A row of power chips on a server's motherboard loses 5 W and needs cooling.

- The row is 56 mm long, 7 mm wide and 1.5 mm high, with a flat top.
- Two bought push pins hold the cooling part to the board, on the row's centreline, 34 mm either side of its middle. Their shanks are 2.9 mm thick, and their heads 5 mm.
- Air at up to 55 °C moves along the row at a few metres a second.
- The part should stay below 100 °C.
- Memory sockets stand 6.1 mm from the centreline.
- It may be 20 mm high above the chips.
- 4,000 a year, two in each server.

Long, narrow and swept by air from end to end: that is the shape of an extruded profile. It is aluminium 6063-T6, sawn to 76 mm, which covers the chips and both pins.

The profile is 9.6 mm wide, so 1.3 mm stays free beside the memory sockets. A 2 mm base carries three fins, 1.2 mm thick, up to a height of 14 mm. They run along the air, with 3 mm gaps.

The pin heads need more than one gap. The middle fin is therefore milled back to 30.5 mm from the centre at each end, which leaves 7.2 mm between the outer fins for a 5 mm head. The pin holes are 3.2 mm.

The fins and the base between them give about 56 cm². At 30 W/m²K, 5 W raises it by 5 / (30 x 0.0056) = 30 K, to about 85 °C.

The part in CadQuery (millimetres):

```python
"""Regulator sink."""

import cadquery as cq

PUSH_PINS = (-34, 34)
REGULATOR_SINK = {"width": 9.6, "length": 76, "height": 14, "base": 2, "fin": 1.2, "count": 3}
FIN_END = 30.5


def comb(width, length, height, base, fin, count):
    """An extruded sink."""
    pitch = (width - fin) / (count - 1)
    return (
        cq.Workplane("XY")
        .rect(width, length)
        .extrude(base)
        .union(
            cq.Workplane("XY")
            .rarray(pitch, 1, count, 1)
            .rect(fin, length)
            .extrude(height)
        )
    )


size = REGULATOR_SINK

# The middle fin stops short of the push pins
fin_ends = (
    cq.Workplane("XY", origin=(0, 0, size["base"]))
    .pushPoints([(0, s * (FIN_END + size["length"] / 2)) for s in (-1, 1)])
    .rect(4, size["length"])
    .extrude(size["height"] - size["base"])
)

pin_holes = (
    cq.Workplane("XY")
    .pushPoints([(0, y) for y in PUSH_PINS])
    .circle(1.6)
    .extrude(size["base"])
)

result = comb(**size).cut(fin_ends).cut(pin_holes)
```
